Three rollers turn a cable through a quarter circle. A plate on each side of them holds their fixed axles and closes the side frame.

Datum: the centre of the quarter circle, with angles measured up from the level.

- Axles: 12 mm, at radius 405 and angles 15, 45 and 75 degrees. Each brings 1 kN toward the centre, 1.5 kN in overload.
- Each axle's nut clamps the plate with 12.5 kN, between a 24 mm washer and a 20 mm spacer.
- Upright: a flat face that covers the first 30 mm out from the vertical through the centre.
- Base leg: a flat face 35 mm high from the level, out to 427 mm.
- Three 10 mm guard posts stand on the inner face at 3, 31 and 59 degrees, with their feet at radius 395.
- The outer edge must stay inside the roller rims, at radius 462.
- Two per tool, 2,000 a year, in mud and wet.

The axles lie on one radius, so the plate follows them as an arc and leaves the middle of the frame open. It is laser cut from 6 mm S355, 42 mm wide, from radius 384 to 426.

At the axles the width leaves 14.75 mm of steel on each side of the hole, and the 24 mm washer sits 9 mm inside both edges. An axle presses on its hole with 1500 / (12 x 6) = 21 MPa in overload. The holes are 12.5 mm, which suits a laser and gives the two plates of a tool some room to line up.

Both ends are cut square to the arc and lie flat on the frame members, so they can be fillet welded. The posts get 31 mm of plate to be welded along. The part is flat with no countersinks, so the same one serves both sides. The toes of the upper weld are the most stressed place and need a proof pull.

CAD program (CadQuery, mm):

```python
"""Side plate."""

import math

import cadquery as cq

ARC_R, ARC_W, PLATE_T = 405, 42, 6
ARC_OUT = ARC_R + ARC_W / 2
ARC_IN = ARC_OUT - ARC_W
ROLLER_ANGLES = (15, 45, 75)
AXLE_HOLE = 12.5


def arc_point(radius, angle):
    """Point on the arc, with the angle measured from -X towards +Y."""
    a = math.radians(angle)
    return (-radius * math.cos(a), radius * math.sin(a))


result = (
    cq.Workplane("XY")
    .moveTo(-ARC_OUT, 0)
    .threePointArc(arc_point(ARC_OUT, 45), (0, ARC_OUT))
    .lineTo(0, ARC_IN)
    .threePointArc(arc_point(ARC_IN, 45), (-ARC_IN, 0))
    .close()
    .extrude(PLATE_T)
    .faces(">Z")
    .workplane(origin=(0, 0, 0))
    .pushPoints([arc_point(ARC_R, angle) for angle in ROLLER_ANGLES])
    .hole(AXLE_HOLE)
)
```
